Two joints in each robot use this hollow motor shaft, so we need 400 a year. z = 0 is the front face of the wave generator.

- Wave generator: 33 mm bore with a driving flat, z = 0 to 18, clamped from in front by an M32 x 1 nut with up to 8 kN.
- Lip seal: 35 mm, z = 19 to 23.
- Ball bearings: 35 mm bore, z = 23.5 to 30.5 and 72 to 79.
- Magnet ring: 72 mm bore, z = 32 to 66, slid on from the front and glued.
- Brake hub: 34 mm bore with a flat, z = 81 to 86.3.
- Encoder hub: 32 mm bore, pressed on from z = 86.5 over 5 mm.
- A tube 25 mm across turns inside, without touching.

Speed up to 2700 rpm, brake torque 8 N m. The wave generator must run true within 0.025 mm.

Everything slides on from one end or the other, so the shaft steps down from its middle: 35 mm at the bearings, then 33 mm for the wave generator and a 32 mm thread in front, and 34 mm and 32 mm behind. It is turned from tempered 42CrMo4. The bearing journals and the wave generator's seat are ground together, which keeps the runout small.

The 28 mm bore leaves 1.5 mm round the inner tube. The thinnest wall is then the thread relief, 1.25 mm. The nut's 8 kN pulls it with 8000 / 115 mm² = 70 MPa, which this steel bears easily.

A drum of 71.95 mm carries the magnets, with a 1.5 mm collar as their stop. Eight 12 mm holes through the drum take out about 0.26 kg and the inertia that goes with it.

Flats milled on the wave generator's and the brake's seats carry the torque, so neither depends on friction alone.

The model, in CadQuery:

```python
"""Rotor shaft 45. Here z runs from the joint's seam, so the wave generator's front face, the brief's z = 0, lies at z = 83."""

import math
import cadquery as cq

SEAM = 1  # gap between two links, closed by a slide ring
EDGE, FINE_EDGE = 0.5, 0.2  # chamfer on turned edges, and where a narrow face has to bear
PRESS = 0.025  # the encoder hub's seat is so much larger in radius than the hub's bore
JOURNAL_FIT = 0.005
CLAMP_GAP = 0.2  # the wave generator's seat begins so far behind its front face, so that the nut bears on it and not on the shaft's step
BOND = 0.025

# One size of joint drive. z runs from the joint's seam into the housing.
rim_w = 18
retainer = (172, 5, 2)  # diameter, thickness, spigot
bearing = (100, 150, 20)  # crossed rollers: bore, outer diameter, width
shoulder_w = 6  # of the output hub
spline_w = 19
cup_length = 50
motor = (115, 30, 87, 72, 6.5, 24)  # stator diameter, stack, stator bore, rotor bore, end winding, slots
journal_d = 35
tube = (25, 2, 28)  # output tube: diameter, wall, and the rotor's bore round it
tube_bearing = ("6805", 37, 7)  # name, outer diameter, width
brake = (90, 15)  # diameter, length

STACK_GAP, WINDING_GAP, REAR_WALL = 15, 1.5, 8  # bearing plate to stack, end winding to wall, rear wall
BALL_W, SHAFT_SEAL_W = 7, 4
MAGNET_OVER = 2
RING_H = 7
BRAKE_STEP, WAVE_STEP, END_STEP = 0.5, 1, 1.5  # under the rotor's journals: the brake's seat, the wave generator's, and both ends with the driving flats
NUT_THREAD = 6.5
NUT_RELIEF = (2, 0.75)
HUB_GRIP = 5

z_plate = rim_w + SEAM + sum(retainer[1:]) + bearing[2] + shoulder_w + cup_length
z_spline = z_plate - spline_w
z_stack = z_plate + STACK_GAP
z_wall = z_stack + motor[1] + motor[4] + WINDING_GAP
z_brake = z_wall + REAR_WALL
z_rings = z_brake + brake[1]
z_hub = z_rings + RING_H / 2 - tube_bearing[2] - HUB_GRIP


def broken(points, edge=EDGE):
    """A turned outline (radius, z) with its square outside corners chamfered; a third number is that corner's own chamfer."""
    n = len(points)
    way = math.copysign(1, sum(points[k - 1][0] * points[k][1] - points[k][0] * points[k - 1][1] for k in range(n)))
    outline = []
    for k, p in enumerate(points):
        here = cq.Vector(*p[:2])
        a, b = cq.Vector(*points[k - 1][:2]) - here, cq.Vector(*points[(k + 1) % n][:2]) - here
        size = p[2] if len(p) > 2 else min(edge, a.Length / 3, b.Length / 3)
        if size > 0.1 and way * b.cross(a).z > 0 and abs(a.dot(b)) < 1e-6:
            outline += [(here + v.normalized() * size).toTuple()[:2] for v in (a, b)]
        else:
            outline.append(p[:2])
    return outline


r, bore, drum = journal_d / 2, tube[2] / 2, motor[3] / 2 - BOND
nose, seat, shoulder = r - BRAKE_STEP - BOND, z_plate + SHAFT_SEAL_W + EDGE + BALL_W, r + 1.5
start, end, journal = z_stack - MAGNET_OVER, z_stack + motor[1] + MAGNET_OVER, r + JOURNAL_FIT
stub, wave, rear = r - END_STEP, z_spline + CLAMP_GAP, z_hub + HUB_GRIP - EDGE
front, relief = z_spline - NUT_THREAD + EDGE, wave - NUT_RELIEF[0]  # the thread, from the shaft's front end to its relief
# It is ground with the journals, and the wave generator is pressed on, so that it runs true within 0.025.
wave_seat = r - WAVE_STEP + JOURNAL_FIT

outline = [
    (bore, front), (stub, front, 0.7), (stub, relief, 0), (stub - NUT_RELIEF[1], relief), (stub - NUT_RELIEF[1], wave),
    (wave_seat, wave), (wave_seat, z_plate - 1),
    (journal, z_plate - 1, FINE_EDGE), (journal, seat), (shoulder, seat), (shoulder, start), (drum, start), (drum, end),
    (drum + 1.5, end, 0), (drum + 1.5, end + 2), (shoulder, end + 2), (shoulder, z_wall), (journal, z_wall),
    (journal, z_brake + 1), (nose, z_brake + 1), (nose, z_hub),
    (stub + PRESS, z_hub), (stub + PRESS, rear), (bore, rear),
]
shaft = cq.Workplane("XZ").polyline(broken(outline)).close().revolve(360, (0, 0), (0, 1))

# they lighten the large rotors
web = drum - shoulder
holes = (
    cq.Workplane("XY", origin=(0, 0, start))
    .polarArray((drum + shoulder) / 2, 0, 360, 8)
    .circle(math.floor(web - 4) / 2)
    .extrude(end + 2 - start)
)
shaft = shaft.cut(holes)

# driving flats, for the wave generator and for the brake
for z0, z1 in ((wave, z_plate - 1), (z_brake + 1, z_hub)):
    flat = cq.Workplane("XY", origin=(0, r - END_STEP, z0)).box(r, 1.5, z1 - z0, centered=(True, False, False))
    shaft = shaft.cut(flat)

result = shaft
```
